This part lies between a motor's output and the arm block it drives. It passes on the torque and ends the joint's travel against a fixed post.

Datum: output face and axis; bearings run anticlockwise seen from the block.

- Output: 45 mm flange; pilot 8 mm across, 2 mm high; M5 holes on a 28 mm circle at 0°, 120° and 240°; 4 mm dowels on a 36 mm circle at 90° and 270°.
- The block seats 4 mm above the output and uses the same screws and dowels. Round 180° it comes down to the output's plane from 27 mm out.
- Post: 12 mm across, 38 mm from the axis, reaching 2.5 mm above the output face. The case lies 2.5 mm below that face.
- The post must be met at −61° and 99°.
- Peak torque 25 N m, hence 658 N at the post.
- No finger may reach the contact; stay within 49 mm of the axis.
- Five a year, indoors.

The 4 mm gap fixes the thickness, and the post takes up 2.5 mm of it. A groove 3 mm deep clears the post by 0.5 mm and leaves a 1 mm roof. So the contact is closed from above, and from the side only the 2.5 mm gap to the case remains.

The groove is 13 mm wide for the 12 mm post. Its end centres are drawn in by 0.75° each, which takes up the half millimetre of play, so the post meets the walls at exactly −61° and 99°.

The plan is a 45 mm hub with a sector over the post's path. Its rim reaches 47.5 mm, leaving 3 mm of wall outside the groove, and the side towards 180° stays free for the block.

Each dowel carries 25 / (2 × 0.018) = 694 N, or 43 MPa in 4 mm of 6061-T6. Their holes are reamed to 3.97 mm so that the dowels stay in this part. The blank is laser-cut; the groove is milled.

The model, in build123d:

```python
"""J3 dog."""

import math
from build123d import *

CLEAR = {2.5: 2.9, 3: 3.4, 4: 4.5, 5: 5.5}
LEAD_IN = 0.5
DOWEL_TIGHT = 3.97
OUT_D = 45
OUT_PCD = 28
PILOT_D = 8
DOWEL_PCD = 36
FRONT_PCD = 76
STUD_D = 12
TRACK_W, TRACK_DEEP = 13, 3
STUD_HOLES = (2, 0, 4, 7)  # the front hole that it takes on J1 to J4
DOG_T = 4
DOG_RIM = 9.5
J3_RANGE = (-25, 135)
HANGING = (Align.CENTER, Align.CENTER, Align.MAX)


def sin(degrees):
    return math.sin(math.radians(degrees))


def cos(degrees):
    return math.cos(math.radians(degrees))


def circle_of(pcd, count, start=0):
    return [(pcd / 2 * cos(start + 360 * k / count), pcd / 2 * sin(start + 360 * k / count)) for k in range(count)]


def on(seat, points, z=0, turned=False):
    """Places on a seat's face, or turned over to look the other way."""
    return [seat * Pos(x, y, z) * Rot(180 * turned, 0, 0) for x, y in points]


OUT_HOLES = circle_of(OUT_PCD, 3)
DOWEL_HOLES = circle_of(DOWEL_PCD, 2, 90)
FRONT_HOLES = circle_of(FRONT_PCD, 10)
STUD_BEARINGS = [k * 360 / len(FRONT_HOLES) for k in STUD_HOLES]
J3_TRACK = sorted(STUD_BEARINGS[2] - 180 + angle for angle in J3_RANGE)


def bore(places, d, depth):
    """Flat-bottomed holes, down the z of each place."""
    with Locations(*places):
        Cylinder(d / 2, depth, align=HANGING, mode=Mode.SUBTRACT)


def mouth(places, d):
    """A lead-in round the mouth of a bore."""
    with Locations(*places):
        Cone(d / 2, d / 2 + LEAD_IN, LEAD_IN, align=HANGING, mode=Mode.SUBTRACT)


def track_ends(bearings, play):
    """The centres of a track's round ends, when the post is to meet them at two bearings."""
    shy = math.degrees(play / FRONT_PCD)
    return bearings[0] + shy, bearings[1] - shy


def track(bearings, width, post_d):
    first, last = track_ends(bearings, width - post_d)
    with BuildSketch() as slot:
        with BuildLine():
            middle = CenterArc((0, 0), FRONT_PCD / 2, first, last - first)
        SlotArc(middle, width)
    return slot.sketch


def dog_blank(first, last):
    """Lies between an output and its link, 2.5 off the case: a hub, and a sector that covers the post's whole way"""
    with BuildPart() as dog:
        with BuildSketch():
            with BuildLine():
                rim = CenterArc((0, 0), FRONT_PCD / 2, first, last - first)
                Polyline(rim @ 1, (0, 0), rim @ 0)
            make_face()
            offset(amount=DOG_RIM)
            Circle(OUT_D / 2)
        extrude(amount=DOG_T)
        bore(on(Pos(), OUT_HOLES, DOG_T), CLEAR[5], DOG_T)
        bore(on(Pos(), DOWEL_HOLES, DOG_T), DOWEL_TIGHT, DOG_T)
        bore([Pos(0, 0, DOG_T)], PILOT_D, DOG_T)
        mouth([Rot(180, 0, 0)], PILOT_D)
    return dog.part


bearings = J3_TRACK
first = None

with BuildPart() as dog:
    add(dog_blank(first or bearings[0], bearings[1]))
    extrude(track(bearings, TRACK_W, STUD_D), TRACK_DEEP, dir=(0, 0, 1), mode=Mode.SUBTRACT)

result = dog.part
```
